The tube of a gas strut on a leg frame is covered by a cloth sleeve. Rubber bellows on the strut's rod run up into it, so that clothes and fingers stay away from the rod. The sleeve is 34 mm inside and 1 mm thick, and its upper end needs a support that holds it round and central. From the strut's upper eye, the strut's tube is 18 mm across and starts 20 mm down; the sleeve starts at 34 mm. The eye itself is 15 mm across and 9.6 mm thick, which makes 17.8 mm over its corners. Only the sleeve's own weight and light tugs act on it. The quantity is 120 a year, without moulds.

The cap is a funnel from the 18 mm tube to the 34 mm sleeve. Its bore is 18.2 mm, so it slips over the eye and is glued on the first 8 mm of the tube. That is some 450 mm² of adhesive, plenty for a cloth cover.

From there a cone widens to 36 mm, the sleeve's outside, so cap and cloth run flush and nothing catches on the edge. Below it a collar 34 mm across and 12 mm long enters the sleeve and gives the glue a seat. The collar's wall is 2 mm, to keep its round shape under the cloth's pull.

Turning this from bar would waste most of it. Printed in PA12 it needs no tool, and the strut hardly gains weight.

The part in build123d (millimetres):

```python
"""Sleeve cap. The origin is the middle of the strut's upper eye, and z runs down the strut."""

from functools import cache
from build123d import *

def outline(points, plane=Plane.XY):
    """A face within straight lines."""
    face = Face(Wire.make_polygon(points))
    return plane * (face if face.normal_at().Z > 0 else -face)


def lathe(points):
    """Half the section (radius, z) of a round piece."""
    return outline(points, Plane.XZ)


@cache
def make_sleeve_cap():
    with BuildPart() as part:  # spreads the sleeve's upper end, on the gas spring's tube
        revolve(lathe([(9.1, 16), (11, 16), (18, 32), (18, 34), (17, 34), (17, 46), (15, 46), (15, 34), (9.1, 28)]), Axis.Z)
    return part.part


result = make_sleeve_cap()
```
